Three pivots of a prosthetic knee use identical pins, so 1,200 a year are needed. Dimensions run from the pin's middle to each side. Moving parts turn on it in needle bearings or lined bushes of 10 mm bore, within 19 mm of the middle. The outer parts hold it in 9.97 mm holes that end at 23 mm, where a cap with an M5 × 12 countersunk screw closes each hole. At the worst pivot a damper presses 5.7 kN on the 12 mm each side of the middle, and the supports begin at 14.5 mm. The pivots swing at every step, outdoors.

Needle rollers run directly on the pin, so its surface must be hard and smooth: 16MnCr5, turned, case-hardened, ground and thinly chromed against rain.

The pin is one plain cylinder of 9.99 mm. That is a running fit in the bearings and a light press in the 9.97 mm holes, so no shoulder is needed and one grinding pass does it all. It is 45.9 mm long, 0.05 mm short of each cap, so the caps seat on the outer parts.

With half the load centred 6 mm out and its support about 18.8 mm out, the bending moment is 2,850 × 12.8 = 36 N m, or about 380 MPa. The hardened steel carries that. A 4.2 mm hole runs right through as the tapping drill for both M5 threads, and costs only 3% of the bending strength.

CAD program (build123d, mm):

```python
"""Rear pin."""

import math
from build123d import *

PLAY = 0.05
SIDE_PLAY = 0.12
REAR_PIN_D = 10
PIN_UNDER = 0.01
NOSE_UNDER = 0.025
PIN_TAP, PIN_BORE, PIN_CSK = 11, 4.2, 7
CAP_SUNK = 1.5
CAP_SCREW_D = 5
LINK_T = 5.5
FORK_W = 49


def corners(points):
    """A half section as (r, z, radius of the arc that ends there). A third number in a given point breaks that corner, a fourth is such a radius."""
    out = []
    for k, (r, z, *more) in enumerate(points):
        if more and more[0]:
            for other in (points[k - 1], points[(k + 1) % len(points)]):
                share = more[0] / math.dist((r, z), other[:2])
                out.append((r + (other[0] - r) * share, z + (other[1] - z) * share, 0))
        else:
            out.append((r, z, more[1] if len(more) > 1 else 0))
    return out


def half_section(points):
    points = corners(points)
    with BuildSketch(Plane.XZ) as sketch:
        with BuildLine():
            for a, b in zip(points, points[1:] + points[:1]):
                RadiusArc(a[:2], b[:2], b[2]) if b[2] else Line(a[:2], b[:2])
        make_face()
    return sketch.sketch


def pin_section(span, d=REAR_PIN_D):
    """A pin's half section, about its middle; a d above REAR_PIN_D would add a shoulder at each end of span."""
    end, r, nose = span / 2 + LINK_T - CAP_SUNK - (SIDE_PLAY if d > REAR_PIN_D else PLAY), (d - PIN_UNDER) / 2, (REAR_PIN_D - NOSE_UNDER) / 2
    half = [(r, span / 2, 0.3), (nose, span / 2), (nose, end, 0.4), (0, end)] if d > REAR_PIN_D else [(r, end, 0.4), (0, end)]
    return [(p[0], -p[1], *p[2:]) for p in half[::-1]] + half


REAR_PIN_SECTION = pin_section(FORK_W - 2 * LINK_T)
profile = REAR_PIN_SECTION

end = profile[-1][1]
with BuildPart() as pin:
    revolve(half_section(profile), Axis.Z)
    with Locations(Pos(0, 0, end), Rot(180, 0, 0) * Pos(0, 0, end)):
        CounterSinkHole(CAP_SCREW_D / 2, PIN_CSK / 2, PIN_TAP, 90)
    Hole(PIN_BORE / 2)

result = pin.part
```
